Twenty of these a year form the two cheeks of the quick coupler on a model excavator's arm. With the arm's nose pin as origin, a second pin for the tipping link lies at x −38.8; both are 5 mm, and the link pushes with up to 1,000 N on the pair of cheeks. Each cheek is fixed to the flat side of a brass coupler body, which lies above y 3 from x −55 to −47 and from x −30 to −12 but keeps 8 mm away from the pins, and when a bucket is hooked in, its own ears hang in the same plane, with a lower edge that runs from (−55, 8.8) to (−14, 9.8) and on level to x 1.

Two things shape this part: enough lap on the body to hold, and no touch with the bucket's ears above. The top edge rises from y 8 at the back to 9.5 at x −12, which keeps about 0.3 mm from the bucket at the closest place. That still leaves some 180 mm² of lap for soft solder, and a straight push of 500 N a cheek would load it with about 3 MPa. But the bucket hangs on the body, so the solder also carries the link's moment about the nose pin, up to 500 × 38.8 = 19,400 N mm a cheek. The lap has a polar moment of about 33,000 mm⁴ and its back corner lies 28 mm from its middle, which makes 19,400 × 28 / 33,000, or about 16 MPa there. Tin-silver solder shears at some 30 MPa under a short load, so the lap holds this peak with a factor of just under two, provided that it is wetted all over.

Brass suits the body and the solder. At 3 mm thick, a 5 mm pin hole carries 500 / 15 = 33 MPa. Round each pin the cheek is a 15 mm disc, so 5 mm of metal surrounds the hole. The lower edge between the discs is hollow.

The outline is laser-cut. The pin holes are reamed through both cheeks together once they are soldered on, so that the pins run true.

The part in OpenSCAD (millimetres):

```openscad
// Coupler ear, one cheek. The nose pin is the origin; the brief's y is z here, and the thickness lies evenly about y 0.

$fn = 96;

THICK = 3;  // of the cheek
STICK_L = 206;
EYE_PIN = 5;
LINK_PIN = [175.5, 24];
COUPLER_SPAN = norm(LINK_PIN - [STICK_L, 0]);

eps = 0.01;

module outline() {
    // rounds the hollow of the lower edge
    offset(r = -40, $fn = 360)
        offset(delta = 40)
            polygon([
                [-55, 8], [-44.5, -4.8], [-COUPLER_SPAN, -7.4], [-20, -3.5],
                [0, -7.5], [2, 7.2], [-12, 9.5]
            ]);
}

module discs(d, points) {
    for (p = points)
        translate(p)
            circle(d = d);
}

module ear() {
    pins = [[0, 0], [-COUPLER_SPAN, 0]];

    rotate([90, 0, 0])
        difference() {
            linear_extrude(THICK, center = true)
                union() {
                    outline();
                    discs(15, pins);
                }
            linear_extrude(THICK + 2 * eps, center = true)
                discs(EYE_PIN, pins);
        }
}

ear();
```
